Lower half of the dry box that carries all of a 10 kg robotic mower. Datum: x from the rear axle (nose negative), y from the middle, z from the ground.

- Underside at z 92 (handle and height collar fix there); rim at z 146, lid at z 148 over a 3 mm gasket squeezed to 2.
- Wheel drives: axle at x 0, z 115. A 36 mm gearmotor passes each side; four M4 bolts, 50 × 26 mm, clamp its flange at y ±125.7 over a 3 mm gasket squeezed to 2.5.
- Cutting unit: 75 mm cylinder, upright at x -120, sliding 35 mm; its flange stops at z 114. Ring seal 83 mm outside, 6 high, at the underside.
- Caster bush: 14 mm, at x -307.5, z 94 to 120.
- Inside: battery 40 × 140 mm at x -230, board 68 × 224 mm at x 60.
- Rocker switch, 19 × 12.7 mm, in the rear wall.
- Shell: six 4.2 mm screws through the rim; the front four hold the bumper too.
- Nose board at x -282.5, z 132. Two M8 sockets with O-rings, for charging and for the handle's grip switch, through the floor.
- Worst load: 11.8 N m tilting one drive flange.
- Splashed, outdoors. 8,000 a year.

One piece has to hold drives, cutter and caster in line and keep water out, so I mould it in PA6-GF30, which is stiff and takes screws directly. Walls are 3.5 mm with 1 degree of draft.

Drafted sides would tilt the axles, so each drive gets an upright flat seat, 76 mm long. Four 10 mm pads stand 2.5 mm proud of it: the drive bears on them, and they set the gasket's squeeze. The wall is about 7 mm thick there, enough for 6 mm brass inserts. The tilting load pulls two of them with 11.8 N m / 26 mm / 2 = 230 N each.

Seats and holes face sideways and need a slide on each side; the switch needs a third. There the wall is thinned to 2 mm for the switch's catches.

The cutter runs in a round tower with a 75.5 mm bore. Its top is the lower stop, and a 6.5 mm deep recess below takes the seal. Low ribs tie towers and battery pocket together.

CAD program (CadQuery, mm):

```python
"""Chassis tub."""

import math
import cadquery as cq

SIDES = (-1, 1)
WALL, TUB_WALL = 3, 3.5
DRAFT, RIB_DRAFT = 1, 0.6
SCREW_PILOT, SCREW_CLEAR, SCREW_BOSS = 3.3, 4.6, 8  # for thread-forming screws 4.2
BOARD_PILOT = 2.3
BOARD_BOSS = 6
POSTS = [(-296, 100), (-160, 157), (112, 118)]  # shell to tub; the first two take the bumper too
HANDLE_ARM_Y = 82
HANDLE_SCREWS = [(66, HANDLE_ARM_Y), (88, HANDLE_ARM_Y)]
TUB = [(-326, 52, 20), (-205, 122, 60), (100, 122, 30)]  # corners of the floor and their radii
FLOOR_Z = 92
RIM_Z = 146
RIM_WIDTH = 11
SEAL_GAP = 2
INSIDE_Z, LID_Z = FLOOR_Z + TUB_WALL, RIM_Z + SEAL_GAP
LID_SCREWS = [(-322, 73), (-222, 130), (-120, 138), (-48, 138), (52, 138), (116, 42)]
SOCKET_HOLE = 8.2
CHARGE_SOCKET = (-277, -58)
GRIP_SOCKET = (40, HANDLE_ARM_Y)
ROCKER_AT, ROCKER_BODY, ROCKER_BEZEL = (TUB[-1][0] - 0.8, 0, 131), (19, 12.7), (21, 15)  # main switch, in the rear wall
CABLE_GUIDES, CABLE_Y, CABLE_Z, CROSS_RIB_X = (-185, -135, -85), 111, 108, -55
BATTERY_X = -230
BATTERY = (40, 140, 42)
STRAP_Y = 85
STRAP_Z = 123
MAIN_AT = (60, 0, 112)
MAIN_HOLES = [(side * x, y) for x, y in ((22, -104), (29, 0), (22, 104)) for side in SIDES]
NOSE_AT = (-282.5, 0, 132)
NOSE_HOLES = [(0, -30), (0, 30)]
AXLE_Z = 115
SEAT_Y = TUB[-1][1] + 1.2
SEAT_HALF = 38
GASKET_GAP = 2.5
DRIVE_Y = SEAT_Y + GASKET_GAP
GEAR_D = 36
FLANGE_BOLTS = (50, 26)
BOLT_PAD = 10
INSERT = (5, 6)
CUTTER_X = -120
CUT_LOW = 25
CUP_D = 75
CUP_FLANGE = (89, 93)
TOWER_Z = CUT_LOW + CUP_FLANGE[0]
GUIDE_R = 47
GUIDE_ANGLE = 145
CUP_SEAL, SEAL_ROOM = (CUP_D + 8, 6), 6.5
COLLAR_SCREW_R = 53
COLLAR_ANGLES = (110, 180, 250)
CASTER_X = -307.5
BUSH_D = 14
BUSH_FLANGE = (17, 2)
CASTER_TOWER = 120
CAP_D = 22
CAP_SCREW_Y = 18
ROD_WASHER = (10.5, 20, 2)
THRUST_Z, CAP_Z = FLOOR_Z + ROD_WASHER[2], CASTER_TOWER + BUSH_FLANGE[1]


def tan(degrees):
    return math.tan(math.radians(degrees))


def polar(r, degrees):
    return r * math.cos(math.radians(degrees)), r * math.sin(math.radians(degrees))


def both_sides(points):
    """The points (x, y) and their mirror images."""
    return [(x, side * y) for x, y in points for side in SIDES]


def spun(points, profile):
    """The profile (r, z) turned about an upright axis at each of the points."""
    body = cq.Workplane("XZ").polyline(profile).close().revolve(360, (0, 0), (0, 1)).val()
    return cq.Workplane().pushPoints(points).eachpoint(lambda place: body.moved(place))


def post(points, tip, root, d, draft=RIB_DRAFT):
    """Rounds that are d across at their tip and widen toward their root."""
    return spun(points, [(0, tip), (d / 2, tip), (d / 2 + abs(root - tip) * tan(draft), root), (0, root)])


def boss(points, tip, root, d=SCREW_BOSS, pilot=SCREW_PILOT):
    """Screw bosses, cored down to their root, with a lead-in."""
    grow, lead = abs(root - tip) * tan(RIB_DRAFT), math.copysign(0.5, root - tip)
    return spun(points, [(pilot / 2 + 0.5, tip), (d / 2, tip), (d / 2 + grow, root), (pilot / 2 - grow, root), (pilot / 2, tip + lead)])


def blocks(sizes, tip, root):
    """Ribs or pads of these sizes (x0, x1, y0, y1) at their tip, which widen toward their root."""
    grow = 2 * abs(root - tip) * tan(RIB_DRAFT)
    result = cq.Workplane()
    for x0, x1, y0, y1 in sizes:
        long, wide = abs(x1 - x0), abs(y1 - y0)
        result = result.add(
            cq.Workplane(origin=((x0 + x1) / 2, (y0 + y1) / 2, tip))
            .rect(long, wide)
            .workplane(offset=root - tip)
            .rect(long + grow, wide + grow)
            .loft(ruled=True)
        )
    return result


def rounded(corners):
    """An outline through corners (x, y, radius)."""
    path = cq.Workplane()
    for k, (x, y, r) in enumerate(corners):
        here = cq.Vector(x, y)
        back, on = ((cq.Vector(*corners[i % len(corners)][:2]) - here).normalized() for i in (k - 1, k + 1))
        half = back.getAngle(on) / 2
        start, end = (here + way * (r / math.tan(half)) for way in (back, on))
        middle = here + (back + on).normalized() * (r / math.sin(half) - r)
        path = path.lineTo(start.x, start.y) if k else path.moveTo(start.x, start.y)
        path = path.threePointArc(middle, end)
    return path.close().val()


def tub_plan(out):
    """The outline of the tub's floor, grown by out."""
    floor = rounded([*((x, -y, r) for x, y, r in TUB), *TUB[::-1]])
    return floor.offset2D(out)[0] if out else floor


def tub_body(inset, top):
    low = FLOOR_Z + inset
    return cq.Solid.makeLoft([tub_plan((z - FLOOR_Z) * tan(DRAFT) - inset).translate(cq.Vector(0, 0, z)) for z in (low, top)], True)


def nearest(x, y):
    """The point of the floor's outline that is nearest to a point outside it."""
    point, found = cq.Vector(x, y), []
    for edge in tub_plan(0).Edges():
        if edge.geomType() == "CIRCLE":
            center = edge.arcCenter()
            found.append(center + (point - center).normalized() * edge.radius())
        else:
            start, line = edge.startPoint(), edge.endPoint() - edge.startPoint()
            along = (point - start).dot(line.normalized())
            found.append(start + line.normalized() * min(max(along, 0), line.Length))
    return min(found, key=lambda p: (p - point).Length)


def rim():
    """The rim, with an ear round each screw."""
    low = RIM_Z - WALL
    plate = cq.Workplane(obj=cq.Solid.extrudeLinear(tub_plan(RIM_WIDTH).translate(cq.Vector(0, 0, low)), [], cq.Vector(0, 0, WALL)))
    for screws, d in ((LID_SCREWS, 12), (POSTS, 17)):
        for x, y in both_sides(screws):
            near = nearest(x, y)
            dx, dy = x - near.x, y - near.y
            plate = plate.union(
                cq.Workplane(origin=(near.x + dx / 2, near.y + dy / 2, low))
                .slot2D(math.hypot(dx, dy) + d, d, math.degrees(math.atan2(dy, dx)))
                .extrude(WALL)
            )
    return plate


def around_cutter(r, angles):
    return [(CUTTER_X + x, y) for x, y in (polar(r, a) for a in angles)]


def on_board(at, holes):
    return [(at[0] + x, at[1] + y) for x, y in holes]


def blind_bosses():
    """Screws that go up into the floor."""
    return around_cutter(COLLAR_SCREW_R, COLLAR_ANGLES) + both_sides(HANDLE_SCREWS)


def drive_holes():
    """For the gearmotors and for the inserts of their flanges."""
    return (
        cq.Workplane("XZ", origin=(0, 7 - SEAT_Y, AXLE_Z))
        .circle((GEAR_D + 1.5) / 2)
        .rarray(*FLANGE_BOLTS, 2, 2)
        .circle(INSERT[0] / 2)
        .extrude(DRIVE_Y + 1 - (SEAT_Y - 7))
        .mirror("XZ", union=True)
    )


def upright_holes(points, z, d):
    return cq.Workplane(origin=(0, 0, z)).pushPoints(points).circle(d / 2).extrude(1.5 * WALL, both=True)


root, bore = INSIDE_Z - 0.5, CUP_D / 2 + 0.25
long, wide = BATTERY[0] / 2 + 0.6, BATTERY[1] / 2 + 0.6
groove = CUP_SEAL[0] / 2
front, back = BATTERY_X - long - 0.9, BATTERY_X + long + 0.9  # walls of the battery's pocket
cutter, caster = [(CUTTER_X, 0)], [(CASTER_X, 0)]

tub = (
    cq.Workplane(obj=tub_body(0, RIM_Z))
    .union(rim())
    # seats of the wheel drives
    .union(cq.Workplane(origin=(0, 0, FLOOR_Z)).box(2 * SEAT_HALF, 2 * SEAT_Y, RIM_Z - FLOOR_Z - 1, centered=(True, True, False)))
    # pads that set the gasket's squeeze
    .union(cq.Workplane("XZ", origin=(0, 0, AXLE_Z)).rarray(*FLANGE_BOLTS, 2, 2).circle(BOLT_PAD / 2).extrude(DRIVE_Y, both=True))
    .cut(tub_body(TUB_WALL, RIM_Z + 2))
)

# floor ribs, battery pocket, towers of the cutting unit and the caster
ribs = [(-298, front, 18), (back, CUTTER_X - 32, 18), (back, -25, 60), (back, -25, 102)]
guides = both_sides([(x, CABLE_Y) for x in CABLE_GUIDES])
tub = (
    tub.union(blocks([(x0, x1, y - 0.9, y + 0.9) for x0, x1, y0 in ribs for y in (-y0, y0)], INSIDE_Z + 7, root))
    .union(blocks([(x - 0.8, x + 0.8, -y, y) for x, y in ((front, 92.5), (back, 114), (CROSS_RIB_X, 102))], INSIDE_Z + 6, root))
    .union(blocks([(x - 1, x + 1, side * (CABLE_Y - 9), side * (TUB[-1][1] - 2)) for x in CABLE_GUIDES for side in SIDES], CABLE_Z + 6, root))
    .cut(blocks([(x - 2, x + 2, y - 3.3, y + 3.3) for x, y in guides], CABLE_Z - 3, CABLE_Z + 7))
    .union(blocks([(BATTERY_X + s * long, BATTERY_X + s * (long + 1.8), -wide - 1.8, wide + 1.8) for s in SIDES], INSIDE_Z + 16, root))
    .union(blocks([(BATTERY_X - long - 1, BATTERY_X + long + 1, s * wide, s * (wide + 1.8)) for s in SIDES], INSIDE_Z + 15, root))
    .union(spun(cutter, [(30, root), (groove + WALL, root), (groove + WALL - 0.1, FLOOR_Z + SEAL_ROOM + 2),
                         (bore + WALL + 0.2, FLOOR_Z + SEAL_ROOM + 4), (bore + WALL, TOWER_Z), (30, TOWER_Z)]))
    .union(post(caster, CASTER_TOWER, root, CAP_D))
    .union(post(caster, INSIDE_Z + 2, root, CAP_D, 45))
    .union(blocks([(CASTER_X - 0.9, CASTER_X + 0.9, 3 - CAP_SCREW_Y, CAP_SCREW_Y - 3),
                   (TUB[0][0] + 2, front, -0.9, 0.9)], CASTER_TOWER - 2, root))
)

# screw bosses
nose = on_board(NOSE_AT, NOSE_HOLES)
tub = (
    tub.union(post(blind_bosses(), FLOOR_Z + 14, root, SCREW_BOSS))
    .union(post(both_sides(LID_SCREWS), RIM_Z - 12, RIM_Z - 1, SCREW_BOSS))
    .union(post(both_sides(LID_SCREWS), LID_Z, RIM_Z - 1, SCREW_BOSS))
    .union(boss(around_cutter(GUIDE_R, [GUIDE_ANGLE]), TOWER_Z, root))
    .union(boss(both_sides([(BATTERY_X, STRAP_Y)]), STRAP_Z, root))
    .union(boss(both_sides([(CASTER_X, CAP_SCREW_Y)]), CAP_Z, root))
    .union(boss(on_board(MAIN_AT, MAIN_HOLES), MAIN_AT[2], root, BOARD_BOSS, BOARD_PILOT))
    # cored from both ends
    .union(boss(nose, NOSE_AT[2], INSIDE_Z + 15, BOARD_BOSS, BOARD_PILOT))
    .union(post(nose, INSIDE_Z + 15, root, BOARD_BOSS + 1))
    .cut(post(nose, INSIDE_Z + 12.5, FLOOR_Z, BOARD_BOSS / 2))
)

# bores and holes
tub = (
    tub.cut(spun(cutter, [(0, FLOOR_Z), (groove + 0.5, FLOOR_Z), (groove + 0.05, FLOOR_Z + 0.5), (groove - 0.05, FLOOR_Z + SEAL_ROOM),
                          (bore + 0.2, FLOOR_Z + SEAL_ROOM), (bore, TOWER_Z - 0.8), (bore + 0.8, TOWER_Z), (0, TOWER_Z)]))
    .cut(post(caster, THRUST_Z, CASTER_TOWER, BUSH_D))
    .cut(post(caster, THRUST_Z, FLOOR_Z, ROD_WASHER[1] + 1.2, 5))
    .cut(post(blind_bosses(), FLOOR_Z + 11.5, FLOOR_Z, SCREW_PILOT - 0.25))
    .cut(post(both_sides(LID_SCREWS), LID_Z - 11.5, LID_Z, SCREW_PILOT - 0.25))
    .cut(upright_holes(both_sides(POSTS), RIM_Z, SCREW_CLEAR))
    .cut(upright_holes([CHARGE_SOCKET, GRIP_SOCKET], FLOOR_Z, SOCKET_HOLE))
    .cut(drive_holes())
    # the main switch's hole, and a recess that thins the wall for its catches
    .cut(cq.Workplane("YZ", origin=ROCKER_AT).rect(*(size + 0.2 for size in ROCKER_BODY)).extrude(-4))
    .cut(cq.Workplane("YZ", origin=ROCKER_AT).rect(*(size + 3 for size in ROCKER_BEZEL)).extrude(4))
)

result = tub
```
